In a right-angle gearhead this shaft takes the motor's torque to a spiral bevel gear. All distances run from the point where the two axes cross, toward the motor.

- Gear: bore 12, from 11.7 to 23.5 mm, with a 0.5 mm shim ring in front and a 0.46 mm shim behind; parallel key 4 x 4 x 10.
- Two angular contact bearings, 15 x 35 x 11, from 24 to 35 and 37 to 48 mm, with a loose spacer between. The gear is pressed home against their inner rings.
- Seal: for a 30 mm shaft, from 65 to 70 mm. The housing's bore before it is 35 mm.
- Clamp ring: bore 22, 11 mm wide, centred at 79.5 mm. A screw with a 2 mm dog point keeps it in place.
- Motor: face at 92 mm, shaft 19 x 40 mm.

It turns at 3,000 rpm with 3 N m, and 9 at an emergency stop. 6,000 a year.

One end must grip a gear, the other a 19 mm motor shaft, so the part is a stub and a socket in one. I turn it from 42CrMo4, mill the keyseat and slit, and grind the seats.

The gear's seat is 12.025 mm, a press fit that the key backs up, with a circlip groove in front. The 15.01 mm journal runs under both bearings to a 24 mm shoulder.

The socket is 19.025 mm wide and reaches to 50 mm, which is 42 mm from the motor face, so a 40 mm shaft doesn't bottom. That leaves a 2 mm disc between socket and journal. At 9 N m it sees 9,000 / (2π x 7.5² x 2) = 13 MPa of shear.

The sleeve under the clamp ring is 1.5 mm thick. A 1 mm slit cuts both its walls and runs on through a 24 mm neck, so the clamp closes it easily, and ends at 71 mm, short of the seal's track. A 2.2 mm hole takes the dog point.

The model, in OpenSCAD:

```openscad
/*
Pinion shaft of the right-angle gearheads E and F.

z = 0 is where the two axes cross, and the motor lies toward -Z: the brief's distances are negative here.
The sizes below serve a family of six gearheads, A to F, and some belong to other parts, such as carriers, planets and suns.
*/

$fn = 96;
eps = 0.01;

EDGE = 0.3;  // broken edge
LEAD = 0.5;  // lead-in chamfer
SLIP = 0.03;
SHAFT_PLAY = 0.025;
JOURNAL = 0.01;
GAP = 0.5;
DOG_HOLE = 2.2;

// bearing 7202
bearing_bore = 15;
bearing_width = 11;

// retaining ring DIN471 12
clip_groove = 11.5;  // groove diameter
clip_slot = 1.1;     // groove width

// the kit of C, E and F
seal_bore = 30;
seal_sunk = 0;
motor_shaft = 19;
sleeve = 22;
clamp_width = 11;
clamp_at = 9.5;
motor_bore = motor_shaft + SHAFT_PLAY;

SLIT = 1;

// pinion
adapter_overlap = 3;
pinion_face = 67;
motor_depth = 35;
neck_end = pinion_face + adapter_overlap;

// mitre gears: a bought pair, carburised and lapped
mitre_module = 1.5;
teeth = 20;
face = 6;
bore = 12;
hub = 24;
press = 0.025;  // the fit alone holds an emergency stop, and the key backs it up
seats = [24, 37];
tip = 8.5;
key = 4;
key_length = 10;
key_depth = 2.5;
key_at = 18;
cone = mitre_module * teeth / 2 * sqrt(2);
toe = 1 - face / cone;
front = round((cone + 1.25 * mitre_module) / sqrt(2) * toe * 10) / 10;
front_shim = 0.5;

// motor socket
end = -neck_end - clamp_at - clamp_width / 2;
// The slit runs on through a thin neck, so that the clamp closes it easily, and stops short of the seal track.
slit_length = seal_sunk + clamp_at + clamp_width / 2 - 2 * GAP;
root = end + clamp_width;
track = end + slit_length + GAP;

// the gear's seat and both journals
seat_r = (bore + press) / 2;
journal_r = (bearing_bore + JOURNAL) / 2;
journal_top = -seats[0] - GAP;
shoulder = -seats[1] - bearing_width;
step = shoulder - 1;
groove_top = -front + front_shim + clip_slot;

hub_r = hub / 2;
seal_r = seal_bore / 2;
neck_r = sleeve / 2 + 1;
sleeve_r = (sleeve - SLIP) / 2;
motor_r = motor_bore / 2;


module pinion_shaft_section() {
    polygon([
        // gear seat, with the retaining ring's groove
        [0, -tip],
        [seat_r - LEAD, -tip], [seat_r, -tip - LEAD],
        [seat_r, groove_top], [clip_groove / 2, groove_top],
        [clip_groove / 2, groove_top - clip_slot], [seat_r, groove_top - clip_slot],
        [seat_r, journal_top],
        // bearing journals and hub
        [journal_r - LEAD, journal_top], [journal_r, journal_top - LEAD],
        [journal_r, shoulder],
        [hub_r - EDGE, shoulder], [hub_r, shoulder - EDGE],
        [hub_r, step],
        // seal track, neck and clamp sleeve
        [seal_r - EDGE, step], [seal_r, step - EDGE],
        [seal_r, track + 1], [seal_r - 1, track],
        [neck_r, track],
        [neck_r, root + EDGE], [neck_r - EDGE, root],
        [sleeve_r, root],
        [sleeve_r, end + EDGE], [sleeve_r - EDGE, end],
        // bore for the motor's shaft
        [motor_r + EDGE, end], [motor_r, end + EDGE],
        [motor_r, end + motor_depth],
        [0, end + motor_depth]
    ]);
}

module keyseat() {
    translate([bore / 2 - key_depth, 0, -key_at])
        rotate([90, 0, 90])
            linear_extrude(key)
                hull()
                    for (side = [-1, 1])
                        translate([0, side * (key_length - key) / 2])
                            circle(d = key);
}

module slit() {
    translate([-sleeve, -SLIT / 2, end - eps])
        cube([2 * sleeve, SLIT, slit_length + eps]);
}

// hole for the dog point
module dog_hole() {
    translate([0, sleeve / 2, end + clamp_width / 2])
        rotate([90, 0, 0])
            cylinder(d = DOG_HOLE, h = (sleeve - motor_shaft) / 2 + GAP);
}


difference() {
    rotate_extrude() pinion_shaft_section();
    keyseat();
    slit();
    dog_hole();
}
```
